When an actuator loses its supply, someone must be able to wind it by hand. The first gear shaft behind the motor serves for this as well as for normal running. Zero is the front bush's flange face.

- Bushes: 6 mm bore, 4 mm long, in front; 8 mm bore, 8 mm long, with its flange face at 30 mm, behind.
- Wheel to carry: 6.3 mm long, starting at 0.2 mm, with an 8.06 mm bore that has a flat 3.04 mm from the axis. Torque 1.4 N m at 1,100 rpm.
- Wheel to drive at a third of the speed: module 1, 39 teeth, profile shift -0.25, from 7.5 to 13.5 mm, 26 mm away.
- A 6 mm hexagon socket wrench comes in from the rear through a 14.5 mm opening. The plug that closes it reaches in to 58 mm.
- Greased; 30,000 a year.

Everything sits on one shaft, 58.3 mm long, turned from 16MnCr5. Its 13 teeth give the 3:1 step, and a shift of +0.25 suits the mating wheel.

The front end has a 5.96 mm journal and then a 7.96 mm seat with a flat 3 mm from the axis, which drives the carried wheel without a key. The wheel slides on from the front and stops against the teeth.

Behind the teeth, the body is 10.4 mm, below the 11 mm root circle, so that the hob can run out over it. Its rear shoulder bears on the rear bush's flange, and a 7.96 mm journal passes through.

The last 8 mm are a hexagon, 6 mm across flats. Its 6.9 mm corners stay inside the journal's diameter, so the shaft enters the bush from the front. It ends at 55 mm, short of the plug. Teeth and journals are case hardened, and the journals ground.

The model, in build123d:

```python
"""Pinion shaft. z = 0 is its front shoulder, drawn 0.2 mm behind the front bush's flange face, which is the brief's zero.

Values named _X count from a plane 28 mm behind that face.
"""

import math
from functools import cache
from build123d import *

SECOND_PINION = (1, 13, 0.25)
BACKLASH = 0.06
FIRST_X = -27.8
FIRST_HUB = 0.8
FIRST_W = 5.5
SECOND_X = -20.5
SECOND_W = 6
SHAFT_D = 8
SHAFT_NOSE_D = 6
SHAFT_BODY_D = 10.4
SHAFT_FLAT = 3
SHAFT_END_X = 27
OVERRIDE_AF, OVERRIDE_L = 6, 8  # for a 6 mm socket wrench
BUSH_X = 4
FLANGE = 2
RUNNING = 0.04
THRUST_X = BUSH_X - FLANGE - 0.3  # the rear shoulder, 0.3 mm short of the rear bush's flange
SHAFT_NOSE_L = 3.5


def tan(degrees):
    return math.tan(math.radians(degrees))


def turned(*points):
    """A solid of revolution about z through (diameter, z) points."""
    with BuildPart() as body:
        with BuildSketch(Plane.XZ):
            with BuildLine():
                Polyline([(d / 2, z) for d, z in points], close=True)
            make_face()
        revolve(axis=Axis.Z)
    return body.part


def tip_d(gear):
    module, teeth, shift = gear
    return module * (teeth + 2 + 2 * shift)


@cache
def toothed(gear):
    """An involute outline of 20 degrees, with a tooth on +x."""
    module, teeth, shift = gear
    pitch, tip = module * teeth / 2, tip_d(gear) / 2
    base, root = pitch * math.cos(math.radians(20)), tip - 2.25 * module
    involute = lambda r: math.tan(math.acos(base / r)) - math.acos(base / r)
    half = (module * (math.pi / 2 + 2 * shift * tan(20)) - BACKLASH) / (2 * pitch) + involute(pitch)
    at = lambda r, angle: (r * math.cos(angle), r * math.sin(angle))
    start = max(root, base)
    radii = [start + (tip - start) * (k / 4) ** 1.5 for k in range(5)]
    with BuildSketch() as outline:
        with BuildLine():
            for k in range(teeth):
                middle, foot = 2 * math.pi * k / teeth, half - involute(start)
                for side in (-1, 1):
                    Spline([at(r, middle + side * (half - involute(r))) for r in radii])
                    if root < base:
                        Line(at(root, middle + side * foot), at(base, middle + side * foot))
                ThreePointArc(*[at(tip, middle + side * (half - involute(tip))) for side in (-1, 0, 1)])
                ThreePointArc(at(root, middle + foot), at(root, middle + math.pi / teeth), at(root, middle + 2 * math.pi / teeth - foot))
        make_face()
    return outline.sketch


SHAFT_TEETH = (FIRST_HUB + FIRST_W + 0.1, SECOND_X + SECOND_W + 0.5 - FIRST_X)

(teeth, teeth_end), thrust, end = SHAFT_TEETH, THRUST_X - FIRST_X, SHAFT_END_X - FIRST_X
nose, journal = SHAFT_NOSE_D - RUNNING, SHAFT_D - RUNNING
with BuildPart() as shaft:
    add(turned((0, -SHAFT_NOSE_L), (nose - 0.6, -SHAFT_NOSE_L), (nose, 0.3 - SHAFT_NOSE_L), (nose, 0), (journal, 0), (journal, teeth), (SHAFT_BODY_D, teeth),
               (SHAFT_BODY_D, thrust), (journal, thrust), (journal, end - OVERRIDE_L), (0, end - OVERRIDE_L)))
    with Locations((SHAFT_FLAT, 0, 0)):
        Box(SHAFT_D, SHAFT_D, teeth, align=(Align.MIN, Align.CENTER, Align.MIN), mode=Mode.SUBTRACT)
    with BuildSketch(Plane.XY.offset(teeth)):
        add(toothed(SECOND_PINION))
    extrude(amount=teeth_end - teeth)
    with BuildSketch(Plane.XY.offset(end)):
        RegularPolygon(OVERRIDE_AF / 2, 6, major_radius=False)
    extrude(amount=-OVERRIDE_L)

result = shaft.part
```
